A jaw crusher's shaft is held endways by its pulley-side bearing. This part closes that bearing's housing and stops the bearing moving outward. Positions run outward from the housing's end face.
- Housing: 320 mm bore, 406 mm face, six M12 threads on a 356 mm circle, the first 30 degrees above horizontal. A 0.5 mm gasket lies between.
- Bearing: outer ring's face at −40 mm; 0.3 mm play wanted.
- Lock nut, turning: 180 mm diameter, reaching +16 mm.
- Dust ring, turning: 186 mm body from +18 mm, flange face at +27 mm. Two lips point inward to +15 mm, at 202 to 214 and 230 to 242 mm diameter. Nothing may rub, and spent grease must get out between the lips.
- Water and old grease must drain from the bottom of the bearing's room. A screw plug, M14 x 1.5 with a 19 mm collar, closes the drain between services.
- Rain and heavy rock dust; serviced with spanners.
- 40 a year.

One part has to stop the bearing, seal without rubbing, and drain. I cast it in grey iron, which turns easily, and machine the faces that matter.

The spigot is 40.2 mm long under the flange. With the 0.5 mm gasket in place, its tip stands 0.3 mm from the bearing. Its wall is 14 mm thick, so it meets only the outer ring. At 319.9 mm diameter it centres the cover within 0.05 mm, which lets the seal gaps be small.

Two grooves, each 8 mm wide, take the dust ring's 6 mm lips with 1 mm on either side. The 188 mm bore leaves 1 mm round the ring's body and 4 mm round the lock nut. Dust has to pass five such gaps in a row, against the grease coming out.

The M14 drain lies 138 mm below the axis. Its lower edge is then 145 mm down, within 1 mm of the room's floor. The flange is 17.5 mm thick.

The part in CadQuery (millimetres):

```python
"""Housing cover. Locates the pulley's bearing.

z runs outward from the flange's seat, which lies 0.5 mm outside the housing's end face; y points up. The _X values count from the middle of the machine.
"""

import cadquery as cq

HOUSING_X, HOUSING_R = (538, 722), 203
COVER_BOLTS = 6
COVER_CIRCLE = 178
GASKET, END_PLAY = 0.5, 0.3
FLOAT = 3  # endways room between the cover and the dust ring
SHOULDER = 14  # what bears on a bearing's outer ring
DRAIN_D = 14
DRAIN_R = 138
BEARING_OD = 320
FRAME_BEARING_X = 574
FRAME_BEARING_W = 108
OUTER_RING_X = 740
OUTER_RING_D = 186
LIP = 6
OUTER_LIP_RS, OUTER_LIP_HEIGHT, OUTER_FLANGE, OUTER_GAP = (101, 115), 12, 6, 1  # the dust ring's lips, which run in this cover's grooves
WHEEL_X = 855
HUB_W = 200
COVER_BOLT_D = 12
CLEAR = {12: 13.5, 16: 17.5, 20: 22, 24: 26}
HUB_X = WHEEL_X - HUB_W / 2
COVER_ANGLES = [360 / COVER_BOLTS * (k + 0.5) for k in range(COVER_BOLTS)]


def turned(outline):
    """An outline of (radius, z), revolved about z."""
    return cq.Workplane("XZ").polyline(outline).close().revolve(360, (0, 0, 0), (0, 1, 0))


def groove(radii, zs):
    """The outline of a square groove."""
    return [(radii[0], zs[0]), (radii[1], zs[0]), (radii[1], zs[1]), (radii[0], zs[1])]


def ring(outside, inside, grooves=()):
    """Revolved between two outlines that both rise in z, less its grooves."""
    body = turned(outside + inside[::-1])
    for outline in grooves:
        body = body.cut(turned(outline))
    return body


def housing_cover_section(play):
    """Outside and inside, each from the spigot's tip up, and the labyrinth grooves of the face; z = 0 is the flange's seat."""
    seat = HOUSING_X[1] + GASKET
    tip, spigot = FRAME_BEARING_X + FRAME_BEARING_W + play - seat, BEARING_OD / 2 - 0.05
    flange, top, bore = OUTER_RING_X - seat, HUB_X - OUTER_FLANGE - FLOAT - seat, OUTER_RING_D / 2 + OUTER_GAP
    outside = [(spigot - 1, tip), (spigot, tip + 2), (spigot, 0), (HOUSING_R, 0), (HOUSING_R, flange - 2), (HOUSING_R - 2, flange), (OUTER_LIP_RS[-1], flange), (OUTER_LIP_RS[-1], top)]
    inside = [(spigot - SHOULDER, tip), (spigot - SHOULDER, -3), (spigot - SHOULDER - 3, 0), (bore, 0), (bore, top)]
    return outside, inside, [groove((r - OUTER_GAP, r + LIP + OUTER_GAP), (top - OUTER_LIP_HEIGHT, top + 1)) for r in OUTER_LIP_RS]


def drain_hole(side):
    """Mouth of the drain, plumb under the shaft; side is 1 at the pulley's end."""
    return (0, -side * DRAIN_R)


play = END_PLAY
side = 1

flange_face = cq.Workplane("XY", origin=(0, 0, OUTER_RING_X - HOUSING_X[1] - GASKET))

cover = (
    ring(*housing_cover_section(play))
    .copyWorkplane(flange_face)
    .polarArray(COVER_CIRCLE, COVER_ANGLES[0], 360, COVER_BOLTS)
    .hole(CLEAR[COVER_BOLT_D])
    .copyWorkplane(flange_face)
    .pushPoints([drain_hole(side)])
    .hole(DRAIN_D)
)

result = cover
```
